- Holds a robot's first drive and carries the shoulder joint on a side branch; 1,500 a year.
- Datum: the first axis (z, upright) crosses the second (x) at the origin.
- The drive enters from below: reducer and motor carrier, 147 across, seat at z −21. Twelve M5 on a 132 circle, first at 15°, clamp both; a 4 mm dowel sits at (−66, 0). The motor, 121 across, reaches up to z 27.
- The link below ends at z −80.
- Shoulder spigot: 136.9 across, its end face at x 99 and the next housing from x 115, twelve radial M5 threads at x 106.4, the first 15° from −z, 4 mm dowel at x 110 toward −z. A rubber band, 1.5 thick and 151 across, covers the screw heads from x 100 to the branch's end.
- A cap, 154 across, closes the top on a foam gasket, on a plane through z 51 that rises 20° toward +x.
- Plugged wires pass from the branch to a board at z 69.5; a 12 mm rubber bush grips them on the x axis.
- Load: 433 N m about either axis.

Two drives meet here at a right angle, so the piece is a T: a barrel 154 across with a branch that flows out of it. The branch is 142 wide inside but narrows to 131 behind its socket. A steel core couldn't be pulled out of that, so I cast it in A356 in a gravity die with sand cores.

Walls are 4 mm, and 3.5 beside the reducer's bore, or 3.3 where the branch's hollow lies behind it. Twisting the branch with 433 N m gives 433,000 / (2π x 73² x 4) = 3.2 MPa, so casting sets the wall, not strength. The reducer's seat is 13 thick, which gives an M5 ample thread.

The plugs come in through the bush's own hole, and a window 44 wide and 47 high above it lets fingers lead them up to the board. Inside the sloping rim a collar stands 3 mm up behind the gasket, as a second barrier to splashes.

CAD program (build123d, mm):

```python
"""Base housing."""

import math
from types import SimpleNamespace as Sizes
from build123d import *

SHOULDER_OFFSET = 194  # J1 to the upper arm's centre line
FIT = 0.02  # a side, between the spigot's dowel and its slot
LEAD = 0.5  # lead-in chamfer
RUN_GAP = 1  # between a housing's mouth and the next link
CAST_WALL = 4
BOARD = 1.6
PIN = (4, 8)
CLEARANCE = {2.5: 2.9, 3: 3.4, 4: 4.5, 5: 5.5, 6: 6.6, 8: 9, 10: 11}
BAND = 1.5  # over its seat
BAND_PROUD = 0.5
SCREW_SINK = 0.2
DRAW = 0.1  # each thread lies so much nearer the mouth than its countersink, so the cones pull the shoulders tight
PIN_SLOT = 6.5
LARGE_SEAM = Sizes(r=75.5, spigot=68.5, seat=14, row=7.7, screw=(5, 12), count=12)  # spigots and screws
LEDGE = 3  # shoulder at the bottom of a socket
SLANT = 20  # the rim falls away from the branch
RIM_STEP, COLLAR_WALL, COLLAR_HEIGHT = 4.5, 3, 3  # the cap sits on a step; its leaning wall stays 1.1 clear of the cast and painted collar
DISH, BADGE = 2.5, 1  # depth of the crown's dish, and the disc in it that hides the screws
GEAR_SCREWS = 12
TUBE_SEAT = 8
TUBE_STEP = 0.5
BEARING_WIDTH, BEARING_FLOAT, BEARING_LIP = 4, 0.5, 1.5  # the float takes up the stack's scatter
PLATE, READER, RING, AIR, SPACER = 4, 4, 5, 0.5, 15  # encoder stack; each ring lies on a shoulder and has a set screw
BRACKET_PILOT = 1.5
TRUNK = Sizes(name="Trunk", hole=12, bore=6.9, wire="AWG20 PTFE flex", clamps=(3, 3, 2), amps=30)
WINDOW_GROOVE, WINDOW_INSET = 4.5, 0.5  # a bush in a barrel has room in its groove for the wall's curve


def module(**sizes):
    """One size of joint, with the heights of its stack."""
    s = Sizes(**sizes)
    s.flange_top = RUN_GAP - s.mouth
    s.flange_face = -s.mouth - RUN_GAP - s.seam.seat - 1
    s.out_z = s.flange_top - s.sink
    s.race_z = s.out_z + s.gear.out_length
    s.gear_z = s.race_z + s.gear.length
    s.input_z = s.gear_z + s.gear.input_length
    s.seat_z = s.gear_z + s.carrier_flange
    s.stack_z = s.gear_z + s.motor.setback + s.motor.winding
    s.stack_top = s.stack_z + s.motor.stack
    s.floor_z = s.stack_top + s.motor.winding + 1.5
    s.back_z = s.floor_z + BEARING_WIDTH + BEARING_FLOAT + BEARING_LIP
    s.foot_z = s.back_z - BRACKET_PILOT
    s.plate_z = s.back_z + s.bracket.height
    s.reader_z = s.plate_z + PLATE
    s.board_z = s.reader_z + SPACER
    s.post_top = s.board_z + BOARD + s.post
    s.web_z = min(s.flange_face, s.out_z - s.gear.boss_length - 3.5)
    s.flange_floor = s.out_z - s.gear.boss_length - 0.5
    s.tube_z = min(s.web_z - 2, s.flange_floor - TUBE_SEAT)
    s.out_ring_z = s.reader_z + READER + AIR
    s.tube_top = s.out_ring_z + RING + 0.5
    s.dish_floor = s.crown - DISH - BADGE
    s.winding_room = s.motor.r - s.motor.rim + 1
    s.lead_r = s.winding_room - s.motor.lead_hole / 2 - 0.2
    s.hub_top = s.input_z + s.hub_screw[1] - 5 if s.gear.input_bolts else s.stack_top + 2
    s.flats_z = s.back_z + s.brake.length - 7
    s.ring_z = s.reader_z - AIR - RING
    s.ring_bore, s.out_ring_bore = s.journal - 1.5, s.tube_bearing[0] - TUBE_STEP
    s.out_depth = s.gear.out_clear + s.gear.out_thread
    s.out_head_z = s.out_z - s.out_grip
    s.brake_head_z = s.back_z + s.brake.screw[1] - s.brake.screw[0] - 2
    return s


LARGE = module(
    name="Large", r=77, mouth=79, crown=108, rim=51, dish=44, seam=LARGE_SEAM, sink=0, out_grip=9,
    gear=Sizes(size=32, r=73.5, flange=12, race=71, length=32, bolts=66, screw=(5, 50), out=57.5, out_length=19, out_bolts=50,
               out_screw=(5, 35), out_places=16, out_clear=20.5, out_thread=8, boss=37.5, boss_length=7.5, bore=18, input=22.5, input_length=7, input_boss=0,
               input_bolts=20.25, rated=281, peak=433, grams=(2400, 1650, 450)),
    motor=Sizes(r=57.5, stack=33, winding=6.5, gap=43.5, bore=36, rim=2.8, slots=24, poles=28, setback=2, lead_hole=10,
                torque=5.6, peak=8.6, rpm=2100, grams=(725, 400, 470)),
    brake=Sizes(r=42, length=19.5, bolts=37, screw=(4, 20), torque=5, ohms=210, grams=(560, 50)),
    carrier=60.5, carrier_flange=6, seat_flange=13, journal=15, bearing=18.5, shaft_bore=12, tube=11, tube_wall=2.5, tube_bearing=(10, 13.5),
    bracket=Sizes(bore=48.5, r=51, height=22, screws=52, heat_pad=True), lead_angle=143, buses=dict(tube=TRUNK, window=TRUNK),
    ring=22, post=28, post_circle=36, board=58, window=(44, 9, 56), hub_screw=(3, 40), hub_holes=12)
LARGE.plugs = dict(tube_power=(-41, -4, 90), window_power=(26, -33, 180), motor=(-12.5, 34, -90), brake=(0, -48, 0), encoder=(-28, -36, 0),
                   tube_control=(-6, -20, 0), window_control=(24, 6, 0))
BASE_HOUSING = Sizes(s=LARGE, branch=SHOULDER_OFFSET - LARGE.mouth - RUN_GAP, seam=LARGE_SEAM, depth=LARGE_SEAM.seat + 1, spread=88, clamp=True)
UP = (Align.CENTER, Align.CENTER, Align.MIN)
DOWN = (Align.CENTER, Align.CENTER, Align.MAX)


def polar(r, angle, z=0):
    return Vector(r * math.cos(math.radians(angle)), r * math.sin(math.radians(angle)), z)


def spaced(count, start=0):
    return [start + k * 360 / count for k in range(count)]


def broken(corners):
    """An outline from its corners; a third number chamfers that corner, or leaves it sharp for the caller to round if it is negative."""
    corners = [c for c, last in zip(corners, corners[-1:] + corners) if c[:2] != last[:2]]
    points = []
    for before, corner, after in zip(corners[-1:] + corners, corners, corners[1:] + corners[:1]):
        if len(corner) == 2 or corner[2] < 0:
            points.append(corner[:2])
            continue
        for other in (before, after):
            share = corner[2] / math.dist(corner[:2], other[:2])
            points.append(tuple(c + (o - c) * share for c, o in zip(corner[:2], other[:2])))
    return points


def half_section(corners, plane=Plane.XZ):
    """The sketch of a round piece, from (radius, z) corners."""
    with BuildSketch(plane) as sketch:
        with BuildLine():
            Polyline(*broken(corners), close=True)
        make_face()
        for r, z, size in (c for c in corners if len(c) > 2 and c[2] < 0):
            fillet(sketch.vertices().sort_by_distance((r, z, 0))[0], -size)
    return sketch.sketch


def radial(r, angle, z):
    """A place on a round wall, its z pointing outward."""
    return Rot(0, 0, angle) * Pos(r, 0, z) * Rot(0, 90, 0)


def seam_screws(seam, draw=DRAW):
    """The heads of a seam's screws, or without draw their countersinks; the socket ends at z = 0 and opens toward +z."""
    return [radial(seam.r - BAND - SCREW_SINK + draw, a, draw - seam.row) for a in spaced(seam.count, 180 / seam.count)]


def countersunk_hole(d, depth):
    """Clearance hole and seat for ISO 10642, the head's top at z = 0."""
    head, hole = 1.12 * d, CLEARANCE[d] / 2
    with BuildPart() as tool:
        revolve(half_section([(0, -depth), (hole, -depth), (hole, hole - head), (head + SCREW_SINK + 0.05, SCREW_SINK + 0.05), (0, SCREW_SINK + 0.05)]))
    return tool.part


def socket_holes(seam, place):
    hole = countersunk_hole(seam.screw[0], seam.r - seam.spigot)
    with BuildPart() as slot, Locations((seam.spigot - 1, 0, 0)):
        Box(seam.r - seam.spigot, PIN[0] + 2 * FIT, PIN_SLOT, align=(Align.MIN, Align.CENTER, Align.MAX))
    return [place * slot.part, *(place * head * hole for head in seam_screws(seam, 0))]


def tee(side, low, high, spread, neck, reach):
    """A barrel, revolved from the edge `side`, that flows into a round neck at x = reach.
    The blend leaves the barrel between the shares low and high of the edge, and `spread` degrees to each side."""
    rails = []
    for turn in spaced(48):
        across, along = math.sin(math.radians(turn)), math.cos(math.radians(turn))
        share = (low + high) / 2 + (high - low) / 2 * along
        on, way = side @ share, side % share
        start, normal = polar(on.X, spread * across, on.Z), polar(way.Z, spread * across, -way.X)
        end = Vector(reach, neck * across, neck * along)
        knee = end - Vector(min((end - start).dot(normal) / normal.X, 0.95 * (reach - start.X) + (end - start).dot(normal)), 0, 0)
        rails.append([start * (1 - t) ** 2 + knee * 2 * t * (1 - t) + end * t ** 2 for t in (k / 12 for k in range(13))])
    hoops = [Wire([Edge.make_spline(list(points), periodic=True, parameters=list(range(49)))]) for points in zip(*rails)]
    barrel = Face.revolve(side, 360, Axis.Z).rotate(Axis.Z, 180)
    lids = [Face(Wire([edge])) for edge in barrel.edges().filter_by(GeomType.CIRCLE)]
    barrel = max(barrel.split_by_perimeter(hoops[0], Keep.BOTH), key=lambda face: len(face.edges()))
    return Solid(Shell([*barrel.faces(), *lids, *Shell.make_loft(hoops).faces(), Face(hoops[-1])])).fix()


def rim_plane(s, lift=0):
    return Plane((0, 0, s.rim), x_dir=Vector(1, 0, 0).rotate(Axis.Y, -SLANT), z_dir=Vector(0, 0, 1).rotate(Axis.Y, -SLANT)).offset(lift)


def branch_end(length):
    return Pos(length, 0, 0) * Rot(0, 90, 0)


def housing_skin(h):
    """Barrel and branch, solid, as far as the band's seat."""
    s, neck = h.s, h.seam.r - BAND_PROUD
    side = Edge.make_line((s.r, 0, -s.crown), (s.r, 0, s.crown))
    low, high = -min(neck + 10, s.mouth - 1), min(neck + 8, s.rim + s.r * math.tan(math.radians(SLANT)) - 2)
    return tee(side, 0.5 + low / side.length, 0.5 + high / side.length, h.spread, neck, h.branch - h.seam.seat)


def socket_bore(seam, depth):
    return half_section([(0, 0.2), (seam.spigot + LEAD + 0.2, 0.2), (seam.spigot, -LEAD), (seam.spigot, -depth), (0, -depth)])


def housing_room(h, stock=0):
    """All that the core leaves free; stock stays on the reducer's bore and seat."""
    s, wall = h.s, h.s.r - CAST_WALL
    flange_back, neck = s.seat_z + s.seat_flange, h.seam.r - BAND_PROUD - CAST_WALL
    throat, ledge_x = h.seam.spigot - LEDGE, h.branch - h.seam.seat - 1 - CAST_WALL
    with BuildPart() as room:
        with BuildPart():  # branch
            revolve(half_section([(0, 0.62 * s.r), (neck, 0.62 * s.r, -2), (neck, ledge_x, -2), (throat, ledge_x), (throat, h.branch + 5), (0, h.branch + 5)],
                                 Plane(branch_end(0) * Plane.XZ.location)), Axis.X)
            Cylinder(s.r - 0.2, 3 * s.r, rotation=(0, 0, 180), mode=Mode.SUBTRACT)
        with BuildPart():  # barrel
            revolve(half_section([(0, -s.mouth - 5), (s.gear.r - stock, -s.mouth - 5), (s.gear.r - stock, s.seat_z - stock), (s.carrier + 1, s.seat_z - stock),
                                  (s.carrier + 1, flange_back), (wall, flange_back, -2), (wall, s.crown), (0, s.crown)], Plane.XZ.rotated((0, 0, 180))))
            split(bisect_by=rim_plane(s, -CAST_WALL), keep=Keep.BOTTOM)
        with Locations((0, 0, flange_back + 3)):  # inside the collar
            Cylinder(s.r - RIM_STEP - COLLAR_WALL, s.crown, rotation=(0, 0, 180), align=UP)
        width, low, high = s.window
        with BuildSketch(Plane.YZ):  # cable window
            with Locations((0, (low + high) / 2)):
                RectangleRounded(width, high - low, width / 3)
        extrude(amount=s.r + 2)
    return room.part


def carrier_pin(s):
    return Pos(-s.gear.bolts, 0, s.seat_z) * Rot(180, 0, 0)


def window_seat(s):
    """On the branch's axis, inside the barrel's wall. Plug and ferrules pass the bush's hole, and are led on by hand through the window above it."""
    return radial(s.r - CAST_WALL - WINDOW_INSET, 0, 0)


LARGE.leads = Sizes(phase="AWG12 PTFE", pitch=3, amps=23,  # with the free lengths
                    free=dict(motor=75, brake=80, encoder=60, tube_power=55, window_power=54, tube_control=47, window_control=50, window=80))
h = BASE_HOUSING

s, end = h.s, branch_end(h.branch)
with BuildPart() as housing:
    add(housing_skin(h))
    split(bisect_by=rim_plane(s), keep=Keep.BOTTOM)
    split(bisect_by=Plane.XY.offset(-s.mouth), keep=Keep.TOP)
    with BuildPart():  # collar
        Cylinder(s.r - RIM_STEP, s.crown, align=UP)
        split(bisect_by=rim_plane(s, COLLAR_HEIGHT), keep=Keep.BOTTOM)
    with Locations(end):
        Cylinder(h.seam.r - BAND, h.seam.seat, align=DOWN)
    add(housing_room(h), mode=Mode.SUBTRACT)
    with Locations((0, 0, -s.mouth + LEAD + 0.1)):  # lead-in for the reducer
        Cone(s.gear.r + LEAD + 0.1, s.gear.r - 0.1, LEAD + 0.2, align=DOWN, mode=Mode.SUBTRACT)
    revolve(end * socket_bore(h.seam, h.depth), Axis.X, mode=Mode.SUBTRACT)
    add(socket_holes(h.seam, end), mode=Mode.SUBTRACT)
    with Locations((0, 0, s.seat_z)), PolarLocations(s.gear.bolts, GEAR_SCREWS, 180 / GEAR_SCREWS):
        Cylinder(s.gear.screw[0] / 2, s.seat_flange, align=UP, mode=Mode.SUBTRACT)
    with Locations(carrier_pin(s)):
        Cylinder(PIN[0] / 2, s.seat_flange, align=DOWN, mode=Mode.SUBTRACT)
    if h.clamp:
        with Locations(window_seat(s)):
            Cylinder(s.buses["window"].hole / 2, WINDOW_GROOVE, rotation=(0, 0, 180), align=UP, mode=Mode.SUBTRACT)

result = housing.part
```
